- One side member of the seat frame in a child's folding deck chair; its rear end is a foot. 3,000 a year.
- Datum: main pivot, millimetres along the rail, rearward positive.
- Three cross-bars enter the inner face on the centreline at -169, -135 and 419. Their round tenons are 16.9 in diameter and 15.5 long.
- Pivot: a sleeve nut with an 8 mm barrel. Its head, 12 in diameter and 1.5 thick, must lie flush with the inner face.
- A back rail swings outside, its near face 22 mm from this rail's inner face.
- A loose 24 mm prop bar must rest on the top edge at 210, 282 or 354. It pushes down with up to 430 N, 15° to 31° rearward of square.
- The floor pushes up with 225 N near 441, with the rail sloping 21° to 25°.
- A 24 mm cloth rod ends 1.5 mm from the inner face, centred 19 mm below the front bars' centreline. The rail must stop it sliding endwise.
- Outdoors: rain, sand, salt.

The prop bar's seats decide this rail. Each is a half-round notch of 13 mm radius, which gives a 24 mm bar 1 mm of room all round. Its walls rise square to the rail, so a push up to 31° off square cannot roll the bar out. But the notches alone don't hold it down: with nothing more, raising the back about 5° frees the bar, the chair can fold, and this rail and the back rail close like shears on a child's fingers. So the prop bar's designer is asked for a sprung hook beside each seat rail's inner face, with a catch that snaps 10 mm under the rail's lower edge. That edge lies 33 mm below the bar's centre, but the bar turns 16° with its arms between the first notch and the last. The catch, 10 mm wide along the rail, therefore sits 35 mm from the bar's centre, on a line turned 23° forward from the arms'. It then locks in all three notches with 1 to 2 mm of play, where the bar must rise 13 mm to come out. The rail's lower edge is left plain for it. The chair must not be sold without these hooks. Once they are undone for folding, the rails still close like shears, so folding is an adult's job.

The rail is oiled acacia, 34 × 20 mm, which leaves 21 mm under a notch. The worst notch is the one at 210: 225 N × 210 mm = 47 Nm, or 32 MPa, against roughly 90 MPa for sound acacia. The notches are on the compressed edge.

The 34 mm depth also reaches 17 mm below the bars' centreline and covers about 10 mm of the cloth rod's end. The 20 mm thickness leaves 4 mm behind the 16 mm deep mortises and 2 mm to the back rail.

A router cuts everything from planed strip: 17 mm mortises, an 8.2 mm pivot hole with a 12.5 mm recess, and 14 mm corner radii on which the foot can stand at any setting. Edges are rounded to 2 mm.

The part in OpenSCAD (millimetres):

```openscad
// Right seat rail.

$fn = 96;

RAIL_W = 34;
RAIL_T = 20;
EDGE_R = 2;
END_R = 14;
SEAT_FRONT = -205;
SEAT_REAR = 455;
NOTCH_R = 13;
NOTCH_PITCH = 72;
LAST_NOTCH = 354;
NOTCH_COUNT = 3;
NOTCHES = [for (k = [0 : NOTCH_COUNT - 1]) LAST_NOTCH - k * NOTCH_PITCH];
BAR_D = 24;
BAR_INSET = 36;
SLOT = 10;
MORTISE_D = 17;
MORTISE_DEPTH = 16;
BAR_PITCH = BAR_D + SLOT;
FRONT_BAR = SEAT_FRONT + BAR_INSET;
REAR_BAR = SEAT_REAR - BAR_INSET;
KNEE_BAR = FRONT_BAR + BAR_PITCH;
SEAT_BARS = [FRONT_BAR, KNEE_BAR, REAR_BAR];
NUT_HEAD_H = 1.5;
RECESS_D = 12.5;
NUT_HOLE = 8.2;
start = SEAT_FRONT;
end = SEAT_REAR;
mortises = SEAT_BARS;
nuts = [0];
notches = [for (y = NOTCHES) [RAIL_W / 2, y]];  // the prop bar's hooks catch under the plain edge opposite
eps = 0.01;

// Upright disc with rounded rims, its top at z = 0
module rail_corner() {
    rotate_extrude()
        hull() {
            translate([0, -RAIL_T])
                square([END_R - EDGE_R, RAIL_T]);
            for (z = [-EDGE_R, EDGE_R - RAIL_T])
                translate([END_R - EDGE_R, z])
                    circle(r = EDGE_R, $fn = 48);
        }
}

module rail_body() {
    hull()
        for (x = [END_R - RAIL_W / 2, RAIL_W / 2 - END_R], y = [start + END_R, end - END_R])
            translate([x, y, 0])
                rail_corner();
}

// Hole down from z = 0, open at the top
module blind_hole(d, depth) {
    translate([0, 0, -depth])
        cylinder(d = d, h = depth + eps);
}

module through_hole(d) {
    translate([0, 0, -RAIL_T - eps])
        cylinder(d = d, h = RAIL_T + 2 * eps);
}

difference() {
    rail_body();

    for (y = mortises)
        translate([0, y, 0])
            blind_hole(MORTISE_D, MORTISE_DEPTH);

    for (y = nuts)
        translate([0, y, 0]) {
            through_hole(NUT_HOLE);
            blind_hole(RECESS_D, NUT_HEAD_H);
        }

    for (p = notches)
        translate(p)
            through_hole(2 * NOTCH_R);
}
```
